- A sheet of the rotor core in an eight-pole servo motor that runs to 4,500 rpm with 30 N m at peak.
- The core is 140 long, in four packs of 35. To cancel cogging, each pack must stand 3.75° on from the last, with one straight key in the shaft for all.
- Shaft: 30.04, press fit. Key: 4 wide, standing 1.5 out of the shaft.
- Eight magnets round each pack, 18 wide, with flat backs 25 from the axis. They are glued on and need locating sideways.
- Low mass and inertia are wanted.
- All sheets must be alike: 280 per motor, 1.4 million a year.

Flat-backed magnets make the outline an octagon, 50 mm across flats. Nibs 0.8 mm high stand between the seats. They leave 18.2 mm for an 18 mm magnet, enough to locate it while the glue sets.

One sheet serves all four packs because it has four key notches, at 16.875°, 110.625°, 204.375° and 298.125°. They are 93.75° apart. The poles repeat every 45°, so using the next notch shifts the magnets by just 3.75°. The notches are 1.8 mm deep, which clears the top of the key, and 4.04 mm wide, so the angle has little slack.

Eight holes of 7 mm at radius 20 take about 0.33 kg out of the core. They leave 1.5 mm of iron to the bore and to the magnet seats, and about 1 mm to the nearest key notch.

The sheet is stamped in a progressive die from 0.5 mm M400-50A. Its bonding varnish joins each pack without welds or rivets.

The model, in FreeCAD:

```python
"""Rotor lamination."""

import math
import FreeCAD as App
import Part
from FreeCAD import Vector

SHEET = 0.5
SLOTS = 12
POLES = 8
PACKS = 4
CORE_AF, CORE_BORE, CORE_HOLE, CORE_HOLES_R = 50, 30, 7, 20
SKEW = 360 / math.lcm(SLOTS, POLES) / PACKS  # from pack to pack, so that their cogging cancels: 0.05 N m is left of 3.9
MAGNET_W = 18
MAGNET_PLAY = 0.1
NIB_H = 0.8
NIB_R = 0.25
KEY_W = 4
NOTCH_DEPTH = 1.8
KEY_PLAY = 0.04


def turned(point, angle):
    c, s = math.cos(math.radians(angle)), math.sin(math.radians(angle))
    return (point[0] * c - point[1] * s, point[0] * s + point[1] * c, *point[2:])


def around(points, count):
    return [turned(p, 360 * k / count) for k in range(count) for p in points]


def mirrored(half):
    return half + [(p[0], -p[1], *p[2:]) for p in reversed(half) if abs(p[1]) > 1e-9]


NOTCH_TURNS = [180 / POLES + 360 * k / PACKS + (k - (PACKS - 1) / 2) * SKEW for k in range(PACKS)]  # each pack takes the key in another notch


def rounded(corners):
    """Start, crown and end of the arc at each corner (x, y, radius)."""
    spots, rounds = [Vector(c[0], c[1], 0) for c in corners], []
    for k, (spot, (*_, radius)) in enumerate(zip(spots, corners)):
        back, ahead = (spots[k - 1] - spot).normalize(), (spots[(k + 1) % len(spots)] - spot).normalize()
        half = back.getAngle(ahead) / 2
        tangent, crown = radius / math.tan(half), radius / math.sin(half) - radius
        rounds.append((spot + back * tangent, spot + (back + ahead).normalize() * crown, spot + ahead * tangent))
    return rounds


def outline(corners):
    """A face from corners (x, y, radius)."""
    rounds = rounded(corners)
    edges = []
    for before, this in zip([rounds[-1], *rounds], rounds):
        edges.append(Part.LineSegment(before[-1], this[0]).toShape())
        edges.append(Part.Arc(*this).toShape())
    return Part.Face(Part.Wire(edges))


def rotor_corners():
    """An octagon with a nib between each two magnet seats."""
    a, b = CORE_AF / 2, MAGNET_W / 2 + MAGNET_PLAY
    return around([(a + NIB_H, -b, NIB_R), (a, -b, NIB_R), (a, b, NIB_R), (a + NIB_H, b, NIB_R)], POLES)


def key_notch():
    x, y = CORE_BORE / 2, (KEY_W + KEY_PLAY) / 2
    return mirrored([(x + NOTCH_DEPTH, y, NIB_R), (x - 1, y, NIB_R)])


up = Vector(0, 0, 1)
lamination = outline(rotor_corners()).extrude(up * SHEET)

# the seam of the bore lies in a notch, so that it leaves no edge
bore = Part.makeCylinder(CORE_BORE / 2, SHEET).rotated(Vector(), up, NOTCH_TURNS[0])
lamination = lamination.cut(bore)

notch = outline(key_notch()).extrude(up * SHEET)
for turn in NOTCH_TURNS:
    lamination = lamination.cut(notch.rotated(Vector(), up, turn))

for x, y in around([(CORE_HOLES_R, 0)], POLES):
    lamination = lamination.cut(Part.makeCylinder(CORE_HOLE / 2, SHEET, Vector(x, y, 0)))

result = lamination
Part.show(result)
```
